This is the motor housing for the two largest joints of a robot arm, 200 a year. Measure z from the face that meets the reducer.

- Reducer: 80 mm across; six M3 screws on a 72 mm circle, every 60 degrees from 0, pass through to the arm's frame, and a 3 mm dowel at 150 degrees clocks all three. On the same circle it has clearance holes for two M2.5 screws, at 90 and 270 degrees.
- Frame: its face is at z = 3.5, with a 65 mm bore.
- Front bearing shield: a 62.6 × 1.5 mm flange at z = 0, then 59.96 mm across to z = 4.
- Stator: 59.96 mm across, z = 4.5 to 20, 0.45 N m; it must shed heat.
- Rear bearing: 24 × 5 mm from z = 22, with a 0.6 mm wave washer behind it. The 15 mm rotor shaft runs on through both to the brake.
- Brake: face at z = 29, with a 22 mm recess 1.2 mm deep; three M2.5 screws on a 33 mm circle at 100, 220 and 340 degrees. The circuit board has three more at 0, 120 and 240.
- Motor lead: 3.6 mm, on a 48 mm circle at 300 degrees.

Reducer and housing must hold together on the bench, before the frame.

Everything here is round and shares one axis, so the housing is turned in two chuckings. 6061 carries the stator's heat into the frame.

A flange 80 mm across and 3.5 mm thick is clamped between reducer and frame. Behind it the barrel is 64.96 mm and centres in the frame's bore. The 60 mm bore for the stator leaves a wall of about 2.5 mm. A step to 58.4 mm at z = 20 stops the stator, which is glued in.

The mouth is opened to 63 mm, 1.5 mm deep, and shuts the shield's flange in against the reducer. At the rear, a 24 mm seat 5.6 mm deep holds bearing and washer. The bearing slides there, so that the washer can preload it.

The floor is 7 mm thick and takes six M2.5 threads, three for the brake and three for the board. The board can then come off while the brake stays on. A 21.96 mm pilot, 1 mm high, centres the brake. Two M2.5 threads in the flange hold the reducer on at the bench, and a 4.2 mm hole passes the lead.

CAD program (CadQuery, mm):

```python
"""Housing 20."""

import math
import cadquery as cq

FIT = 0.04  # clearance of a pilot or glued seat, taken off the shaft
PIN_PRESS = 0.02
LEAD = 0.5  # lead-in chamfer
CLEAR = {2.5: 2.9, 3: 3.4, 4: 4.5, 5: 5.5, 6: 6.6}

# size 20
d = 80
bolts = 72
screw = 3
can_d = 65
stator_d = 60
lead_circle = 48
lead_d = 3.6

MODULE_ANGLES = (90, 270)
CLOCK_ANGLE = 150
DOWEL_D = 3
CAN_FLANGE = 3.5
CAN_L = 29
SHIELD_FLANGE = 1.5
BEARING = (15, 24, 5)
REAR_BEARING = 22
WAVE_T = 0.6
STATOR_SPAN = (4.5, 20)
BRAKE_BOLTS = 33
LEAD_PLAY = 0.6
LEAD_ANGLE = 300
BRAKE_PILOT, BRAKE_ANGLES, BOARD_ANGLES = (22, 1), (100, 220, 340), (0, 120, 240)  # the brake has a pilot and screws of its own, and stays on when the board comes off


def polar(d, angles):
    return [(d / 2 * math.cos(math.radians(a)), d / 2 * math.sin(math.radians(a))) for a in angles]


# Outside and inside, each from the reducer's end to the brake's; points are (diameter, z).
can, mouth, seat, step = can_d - FIT, stator_d + 3, BEARING[1], stator_d - 1.6
bottom, pilot, end = REAR_BEARING + BEARING[2] + WAVE_T, BRAKE_PILOT[0] - FIT, CAN_L + BRAKE_PILOT[1]
outside = [
    (d - 2 * LEAD, 0), (d, LEAD), (d, CAN_FLANGE), (can, CAN_FLANGE),
    (can, CAN_L - LEAD), (can - 2 * LEAD, CAN_L),
    (pilot, CAN_L), (pilot, end - 0.3), (pilot - 0.6, end),
]
inside = [
    (mouth, 0), (mouth, SHIELD_FLANGE),
    (stator_d + 2 * LEAD, SHIELD_FLANGE), (stator_d, SHIELD_FLANGE + LEAD), (stator_d, STATOR_SPAN[1]),
    (step, STATOR_SPAN[1]), (step, REAR_BEARING),
    (seat + 2 * LEAD, REAR_BEARING), (seat, REAR_BEARING + LEAD), (seat, bottom),
    (19, bottom), (19, end),
]

housing = (
    cq.Workplane("XZ")
    .polyline([(dia / 2, z) for dia, z in outside + inside[::-1]])
    .close()
    .revolve(360, (0, 0, 0), (0, 1, 0))
)

# Holes through the flange: bolts, module threads and the clocking dowel
flange = cq.Workplane("XY")
bolt_holes = flange.pushPoints(polar(bolts, range(0, 360, 60))).circle(CLEAR[screw] / 2).extrude(CAN_FLANGE)
module_threads = flange.pushPoints(polar(bolts, MODULE_ANGLES)).circle(2.5 / 2).extrude(CAN_FLANGE)
clock_hole = flange.pushPoints(polar(bolts, [CLOCK_ANGLE])).circle((DOWEL_D - PIN_PRESS) / 2).extrude(CAN_FLANGE)

# Holes through the rear wall: brake and board threads, and the lead.
# The motor's lead rises straight from the winding.
rear = cq.Workplane("XY", origin=(0, 0, CAN_L))
rear_threads = (
    rear.pushPoints(polar(BRAKE_BOLTS, BRAKE_ANGLES + BOARD_ANGLES))
    .circle(2.5 / 2)
    .extrude(-(CAN_L - STATOR_SPAN[1]))
)
lead_hole = (
    rear.pushPoints(polar(lead_circle, [LEAD_ANGLE]))
    .circle((lead_d + LEAD_PLAY) / 2)
    .extrude(-(CAN_L - REAR_BEARING))
)

result = (
    housing.cut(bolt_holes)
    .cut(module_threads)
    .cut(clock_hole)
    .cut(rear_threads)
    .cut(lead_hole)
)
```
